- Cutting blade of an angler's folding knife: guts and fillets fish, opened by fingernail, at least 85 mm long beyond the handle.
- Datum: pivot axis, pin 2.97 mm. The handle ends 10.5 mm ahead of it.
- Runs in a 2.6 mm slot, open along the belly.
- A flat spring along the handle's back presses the root with about 50 N at rest and 120 N at most. Its working edge is 4.5 mm from the pivot axis, receding 1 degree toward the rear; its square end is 3.5 mm ahead of the axis and can serve as a stop. A pin 66.5 mm behind the axis and 8.1 mm toward the back holds the spring, and its front leg bends outward from there.
- The blade must rest open, half-way and shut.
- Shut, the edge stays off the spring and the point stays inside the handle. The belly there is 8.9 mm from the pivot axis at 108 mm back; the slot is blocked from 118 mm.
- 25 N on the edge at the point.
- Salt water. 1,000 a year; dies are not affordable.

Salt water and a fine edge call for hardened 420 stainless at 55 HRC. The blank is laser cut, milled at the root and nick, hardened, then ground to 2.5 mm, which leaves 0.1 mm in the slot.

The point is 108.5 mm from the pivot, so 98 mm stands outside. Shut, it lies 2 mm inside the belly.

Three flats on the root meet the spring: 4.4 mm from the axis open, 6.8 mm half-way, 4.3 mm shut. The corner between half-way and shut has a 3 mm radius, against 2 mm on the other, to soften the last snap.

Open, a shoulder meets the spring's end. The point load puts 25 × 108.5 / 4.9 = 550 N there at worst. Shut, a kick 16 mm from the pivot rests on the spring and holds the edge more than 2 mm clear.

The faces taper at 4.5 degrees a side, with a 20 degree edge bevel. The nail nick is near the spine, outside the shut handle.

The part in CadQuery (millimetres):

```python
"""Blade."""

from math import cos, radians, sin, tan
import cadquery as cq

HALF, TAPER = 8.5, 1  # half the handle's height at the pivot; its taper in degrees a side
LAYER, TOOL = 2.6, 2.5  # width of the slot; thickness of the blade
# Pivot and the spring's pin, from the handle's centre line; the blade itself is drawn from the pivot
PIVOT = (0, -1.5)
CENTRE_PIN = (-66.5, 6.6)
PIVOT_D = 3
SPINE, PEAK, POINT, PEAK_R = (6, 7.1), (50.5, 10), (108.5, 1.5), 18
RICASSO, KICK, HEEL, BELLY = 7, (16, -5.6), (17.5, -3.2), (83, -4.1)
GRIND, EDGE_LAND, EDGE_ANGLE, SWEDGE_LAND, SWEDGE_ANGLE = 4.5, 0.2, 20, 0.6, 30
NICK_AT, NICK_ANGLE, NICK_R, NICK_FLOOR, NICK_SLOPE = (52, 8), -4, 52, 0.3, 17
TANG_BACK, TANG_BELLY, TANG_RAKE, TANG_R, SPUR, RELIEF = 4.4, 4.3, 2, 2, (3.32, 8.5), 0.5  # cam and open stop
SNAP_R = 3  # the cam's shutting corner is rounder, so that the snap doesn't throw the edge onto the spring
LIFT = 2  # degrees by which the half stop holds the spring's front leg out of the handle's back
SPRING_DEPTH = 5.5


def turned(point, angle, about=(0, 0)):
    x, y = point[0] - about[0], point[1] - about[1]
    c, s = cos(radians(angle)), sin(radians(angle))
    return about[0] + x * c - y * s, about[1] + x * s + y * c


def bevel(path, land, angle):
    """What is ground off the upper face: the metal lies left of the path, and is 2 x land thick on it."""
    low, high = [(u, land + u * tan(radians(angle))) for u in (-RELIEF, (LAYER / 2 - land) / tan(radians(angle)))]
    start, along = path.val().startPoint(), path.val().tangentAt(0)
    plane = cq.Plane(origin=start, xDir=cq.Vector(0, 0, 1).cross(along), normal=along)
    return (
        cq.Workplane(plane)
        .polyline([low, high, (low[0], high[1])])
        .close()
        .sweep(path, transition="transformed")
    )


def cutting_edge():
    return cq.Workplane("XY").moveTo(*HEEL).lineTo(*BELLY).tangentArcPoint(POINT, relative=False).wire()


def blade_bevels():
    """The flat grind, the cutting edge and the swedge on the clip."""
    clip_end = [a + 1.2 * (b - a) for a, b in zip(POINT, PEAK)]
    clip = cq.Workplane("XY").moveTo(*POINT).lineTo(*clip_end).wire()
    return [(cutting_edge(), EDGE_LAND, GRIND), (cutting_edge(), 0, EDGE_ANGLE), (clip, SWEDGE_LAND, SWEDGE_ANGLE)]


TANG_END = turned((0, HALF - SPRING_DEPTH), LIFT, CENTRE_PIN)[1] - PIVOT[1]


def blade_blank():
    """The tang's three flats hold it open, at the half stop and shut. Open, the spur meets the spring's end; shut, the kick lies on it."""
    back, belly, end, lean = TANG_BACK, TANG_BELLY, TANG_END, LIFT - TAPER
    cam = [turned((-end, y), lean) for y in (back + end * sin(radians(TANG_RAKE + lean)), end * sin(radians(lean)) - belly)]
    spur = [turned((SPUR[0], y), -TANG_RAKE) for y in (SPUR[1], back)]
    blank = (
        cq.Workplane("XY", origin=(0, 0, -TOOL / 2))
        .polyline([POINT, PEAK, SPINE, *spur, *cam])
        .lineTo(RICASSO, -belly)
        .tangentArcPoint(KICK, relative=False)
        .lineTo(*HEEL)
        .lineTo(*BELLY)
        .tangentArcPoint(POINT, relative=False)
        .close()
        .moveTo(0, 0)
        .circle(PIVOT_D / 2)
        .extrude(TOOL)
    )
    for corner, r in ((spur[0], RELIEF), (cam[0], TANG_R), (cam[1], SNAP_R), (PEAK, PEAK_R)):
        blank = blank.edges(cq.selectors.NearestToPointSelector((*corner, 0))).fillet(r)
    return blank.moveTo(*spur[1]).circle(RELIEF).cutBlind(TOOL)


blade = blade_blank()
for facet in blade_bevels():
    ground = bevel(*facet)
    blade = blade.cut(ground).cut(ground.mirror("XY"))

nick_profile = (
    cq.Sketch()
    .polygon([
        (0, NICK_FLOOR),
        (0, TOOL),
        ((NICK_FLOOR - TOOL) / tan(radians(NICK_SLOPE)), TOOL),
        (0, NICK_FLOOR),
    ])
    .vertices("<Y")
    .fillet(RELIEF)
)
nick = (
    cq.Workplane("YZ")
    .placeSketch(nick_profile)
    .revolve(360, (0, NICK_FLOOR + NICK_R, 0), (1, NICK_FLOOR + NICK_R, 0))
    .rotate((0, 0, 0), (0, 0, 1), NICK_ANGLE)
    .translate((*NICK_AT, 0))
)

result = blade.cut(nick)
```
